Half of a robot elbow's skin, on the side where the cables enter. Datum: the elbow axis, y out from the middle plane, x forward, z up.

It screws to a casting whose hub face lies at y = 48, with M3 threads at (x, z) = (−12, 44), (39, 23) and (−22, −40). A 65 mm bearing goes into the hub after the shell is on. A 4 mm gauge pin enters the hub at (40, 0). A fixed neck of 86 mm leaves forward on the line z = 50; the forearm turns round that line from x = 109 on. The other half meets this one at the middle plane, with sealant between. Separate caps close the elbow beyond 81.5 mm below and behind the axis, each on a foam gasket 2 mm thick.

The elbow swings between cheeks at y = 55, in a round space of 110 mm radius in the upper arm. With that arm upright, the space is open ahead, above and behind, and behind the axis its floor is flat, 108 mm below the axis. The forearm folds over the top until it points straight back. Seal to IP54; people touch it. Make 200 a year.

Clearance sets the outside: a half drum of 106 mm radius and 53 mm depth leaves 4 mm round it and 2 mm to the cheek. Its edge is rounded by 26 mm, so nobody meets a corner there. A snout of 51 mm radius runs forward round the neck, and its slanted front stays behind the forearm. The snout's top corner stands 122 mm from the axis, outside the round space, but with the forearm folded back it stays 7 mm above the flat floor.

Hands can reach the outer rim of the slanted front. Along the snout a plain cut would leave a sharp corner of 80 to 110° there, so it is rounded by 2 mm, which still leaves 2.6 mm of plastic over the inner corner. Lower down the front only shaves the drum and meets it at over 135°, too blunt to cut a hand, so that edge stays plain. The designer of the other half is asked for the same 2 mm round, so that the rims meet flush at the middle plane.

It is moulded in PC-ABS with a 2.5 mm wall and painted. The pocket is about 50 mm deep, so the drum has 2.5° of draft inside to let the core go; the inner face of the slanted front has 1°.

The shell rests on the hub face with a land round a 68 mm opening, through which the 65 mm bearing passes. The screws clamp 3 mm of plastic, and their heads end below the outer face, clear of the cheek. A 5.2 mm hole lets the gauge pin in.

The halves stop 0.4 mm apart, and the neck's opening is 87 mm; sealant fills both gaps. Towards the caps the shell leaves 1.1 mm at the seam and 1.6 mm at the outer face, which squeezes their gaskets.

If the lands lay dry on the hub face, water could creep in between, and this joint would miss IP54. So the round land, and those round the screws and the pin hole, each get a bead of the same sealant before the shell is screwed down. What squeezes out into the bearing's bore or the pin's hole is wiped away before it sets. The designer of the other half is asked for the same beads on its lands.

The part in build123d (millimetres):

```python
"""Near elbow shell. It lies at negative y: y runs the other way here than in the brief."""

import math
from collections import namedtuple
from functools import cache
from build123d import *
from build123d.topology import SkipClean

ELBOW_OFFSET = 50
FAR, NEAR = 1, -1  # the belts run in the far cheeks, the harness in the near ones
DRAFT = 1.5
THIN_SHELL = 2.5
MOULD_DRAFT = 1
SEAM, LEAD = 0.8, 0.5  # open seams, lead-in chamfers
PITCHES = {2.5: 0.45, 3: 0.5, 4: 0.7, 5: 0.8, 6: 1, 8: 1.25, 10: 1.5}
CLEAR = {2.5: 2.9, 3: 3.4, 4: 4.5, 5: 5.5, 6: 6.6, 8: 9, 10: 11}
CORE = {2.5: 2.05, 3: 2.5, 4: 3.3, 5: 4.2, 6: 5, 8: 6.8, 10: 8.5}
DRILL_POINT = 140
Bearing = namedtuple("Bearing", "name bore outside width grams")
B6810 = Bearing("6810", 50, 65, 7, 52)
B6807 = Bearing("6807", 35, 47, 7, 29)
Trunnion = namedtuple("Trunnion", "flange thick pilot spigot reach bore circle bolts bolt bearing")
TRUNNION, WRIST_TRUNNION = Trunnion(90, 4, 68, 7, 15, 40, 80, 6, 4, B6810), Trunnion(62, 3, 48, 5, 8, 28, 55, 4, 3, B6807)
ELBOW_R, ELBOW_HALF, ELBOW_ROUND, SNOUT_R, ELBOW_NOSE = 106, 53, 26, 51, ((69, 104), (106, 0))
RIM_ROUND = 2  # on the outer rim of the snout's front, which hands can reach
HUB_HALF = 48
ELBOW_CHORD = -81.5
ELBOW_CAP_GAP = 1.1
ELBOW_CAPS = [Rot(0, turn, 0) for turn in (0, 90)]  # the turns about the elbow axis that lead to the lower cap and the rear one
SHELL_SCREWS, SHELL_OPENING = [(-12, 44), (39, 23), (-22, -40)], {NEAR: 68, FAR: 76}
SHELL_DRAFT = 2.5  # inside the elbow's shells, so that the edges of the caps' openings lean by over 3 degrees
NECK_D = 86
TO = {FAR: Rot(-90, 0, 0), NEAR: Rot(90, 0, 0)}
AHEAD = Rot(0, 90, 0)
TRUNNIONS = {2: TRUNNION, 3: TRUNNION, 5: WRIST_TRUNNION}
Taps = namedtuple("Taps", "places d depth fine", defaults=(0,))  # fine: the pitch, if it isn't the coarse one
Drills = namedtuple("Drills", "places d depth")
Reams = namedtuple("Reams", "places d depth")
Spots = namedtuple("Spots", "places d depth over")  # flat-bottomed, from over above the place
Seat = namedtuple("Seat", "place d depth over fit", defaults=(0, False))  # a round recess or bore; one that fits has a lead-in
BackFace = namedtuple("BackFace", "place d depth high bore")  # a screw seat on the far side of a floor, reached through its bore


def on_side(spots, y, side):
    return [Pos(x, side * y, z) * TO[side] for x, z in spots]


def turned(profile):
    """A solid of revolution about z from (radius, z) corners."""
    return Solid.revolve(Face(Wire.make_polygon([(r, 0, z) for r, z in profile])), 360, Axis.Z)


def block(x0, x1, y0, y1, z0, z1):
    return Solid.make_box(abs(x1 - x0), abs(y1 - y0), abs(z1 - z0), Plane((min(x0, x1), min(y0, y1), min(z0, z1))))


def rod(place, d, z0, z1):
    return place * turned([(0, z0), (d / 2, z0), (d / 2, z1), (0, z1)])


def tapered(place, d, z0, z1):
    """A round boss or print of diameter d at z0, drafted towards z1."""
    return place * turned([(0, z0), (d / 2, z0), (d / 2 - abs(z1 - z0) * math.tan(math.radians(DRAFT)), z1), (0, z1)])


def rounded(place, wide, high, corner, z0, z1, taper=0):
    with BuildPart() as part:
        with BuildSketch(Plane.XY.offset(z0)):
            RectangleRounded(wide, high, corner)
        extrude(amount=z1 - z0, taper=taper)
    return place * part.part.solid()


def drill_depth(taps):
    return taps.depth + 3 * (taps.fine or PITCHES[taps.d])


def first_drill(f):
    """The drill that goes before a tap or a reamer."""
    if isinstance(f, Taps):
        return f.d - f.fine if f.fine else CORE[f.d]
    return round(f.d - (0.2 if f.d < 13 else 0.5), 1)


def point(d):
    return d / 2 / math.tan(math.radians(DRILL_POINT / 2))


def cutters(features):
    """The room that the features take out of a piece."""
    tools = []
    for f in features:
        if isinstance(f, Taps):
            core, deep = first_drill(f), drill_depth(f)
            tool = turned([(0, 0.5), (f.d / 2, 0.5), (f.d / 2, -f.depth), (core / 2, -f.depth), (core / 2, -deep), (0, -deep - point(core))])
            tools += [place * tool for place in f.places]
        elif isinstance(f, Drills):
            tools += [place * turned([(0, 0.5), (f.d / 2, 0.5), (f.d / 2, -f.depth), (0, -f.depth - point(f.d))]) for place in f.places]
        elif isinstance(f, Reams):
            core, deep = first_drill(f), f.depth + 1
            tools += [place * turned([(0, 0.5), (f.d / 2, 0.5), (f.d / 2, -f.depth), (core / 2, -f.depth), (core / 2, -deep), (0, -deep - point(core))]) for place in f.places]
        elif isinstance(f, Spots):
            tools += [rod(place, f.d, -f.depth, f.over) for place in f.places]
        elif isinstance(f, Seat) and f.fit:
            tools.append(f.place * turned([(0, -f.depth), (f.d / 2, -f.depth), (f.d / 2, -LEAD), (f.d / 2 + LEAD, 0), (f.d / 2 + LEAD, 0.5), (0, 0.5)]))
        elif isinstance(f, Seat):
            tools.append(rod(f.place, f.d, -f.depth, f.over or 0.5))
        elif isinstance(f, BackFace):
            tools.append(rod(f.place, f.d, -f.depth - f.high, -f.depth))
        else:
            tools += [rounded(f.place, *size, f.corner, 0, f.over) for size in f.sizes]
    return tools


def one(shape):
    """The main solid of a boolean's result."""
    solids = [solid for item in (shape if isinstance(shape, list) else [shape]) for solid in item.solids()]
    return solids[0] if len(solids) == 1 else max(solids, key=lambda solid: len(solid.faces()))


def less(shape, *tools):
    with SkipClean():
        return one(shape.cut(*tools))


def joined(shape, *others):
    with SkipClean():
        return one(shape.fuse(*others))


def zero_seat(axis, half):
    t = TRUNNIONS[axis]
    return Reams([Pos(t.circle / 2, -half, 0) * TO[NEAR]], t.bolt, t.bolt + 1)


def above(side, y, start, lengthwise=False, lean=0.0):
    """All that lies outside the plane y on that side and beyond start along the link; lean drafts the step."""
    profile = [(start, y), (600, y), (600, 150), (start - (150 - y) * math.tan(math.radians(lean)), 150)]
    face = Face(Wire.make_polygon([(s, side * out, -200) if lengthwise else (-200, side * out, s) for s, out in profile]))
    return Solid.extrude(face, (0, 0, 400) if lengthwise else (400, 0, 0))


def moulding(outside, room, pins):
    with BuildPart() as part:
        add(outside, clean=False)
        add(room, mode=Mode.SUBTRACT, clean=False)
        add(pins, mode=Mode.SUBTRACT, clean=False)
    return part.part


def elbow_slant(depth, lean=0.0):
    """The plane of the elbow's front, or one so deep behind it."""
    (x0, z0), (x1, z1) = ELBOW_NOSE
    normal = (Vector(z0 - z1, 0, x1 - x0).normalized() + Vector(0, math.tan(math.radians(lean)), 0)).normalized()
    return Plane(Vector(x1, 0, z1) - normal * (depth + 1.5), z_dir=normal)


def elbow_snout(side, wall):
    """The snout before its last cut; on the outside, the rim of its front is rounded."""
    form = one(rod(Pos(0, 0, ELBOW_OFFSET) * AHEAD, 2 * (SNOUT_R - wall), 0, 120) & block(-10, 130, 0, side * 60, -10, 110))
    if wall:
        return form
    with BuildPart() as part:
        add(form)
        split(bisect_by=elbow_slant(-0.02, side * MOULD_DRAFT), keep=Keep.BOTTOM)  # a hair ahead of the last cut, so that the round crosses that plane and doesn't just touch it
        fillet([edge for edge in part.faces().sort_by(Axis.X)[-1].edges() if abs(edge.center().Y) > 1], RIM_ROUND)
    return part.part.solid()


def elbow_form(side, wall, draft=MOULD_DRAFT):
    """Half a drum with a round edge, and the snout that runs out of it along the forearm's axis."""
    with BuildPart() as part:
        with BuildSketch(Plane.XZ):
            Circle(ELBOW_R - wall)
        extrude(amount=-side * (ELBOW_HALF - wall), taper=draft)
        fillet([edge for edge in part.edges() if abs(edge.center().Y) > ELBOW_HALF - wall - 0.1], ELBOW_ROUND - wall)
        add(elbow_snout(side, wall))
        split(bisect_by=elbow_slant(wall, side * MOULD_DRAFT), keep=Keep.BOTTOM)
    return part.part.solid()


def elbow_shell(side):
    zero = [zero_seat(3, HUB_HALF).places[0]] * (side == NEAR)
    # each land is set on the hub face in a bead of sealant
    lands = [rod(TO[side], SHELL_OPENING[side] + 7, HUB_HALF, 60), *[rod(place, 10, 0, 12) for place in on_side(SHELL_SCREWS, HUB_HALF, side) + zero]]
    room = joined(less(elbow_form(side, THIN_SHELL, SHELL_DRAFT), *lands), rod(Pos(0, 0, ELBOW_OFFSET) * AHEAD, NECK_D + 1, 62, 120))
    heads = on_side(SHELL_SCREWS, HUB_HALF + 3, side)
    outside = elbow_form(side, 0)
    for place in ELBOW_CAPS:
        outside = one(outside & place * above(side, SEAM / 4, ELBOW_CHORD + ELBOW_CAP_GAP, lean=-MOULD_DRAFT / 2))
    return outside, room, [tapered(TO[side], SHELL_OPENING[side], 56, 44), *cutters([Drills(heads, CLEAR[3], 4), Spots(heads, 6.4, 0, 4)]), *[tapered(place, 5.2, 6, -1) for place in zero]]


@cache
def make_elbow_shell(side):
    return moulding(*elbow_shell(side))


result = make_elbow_shell(NEAR)
```
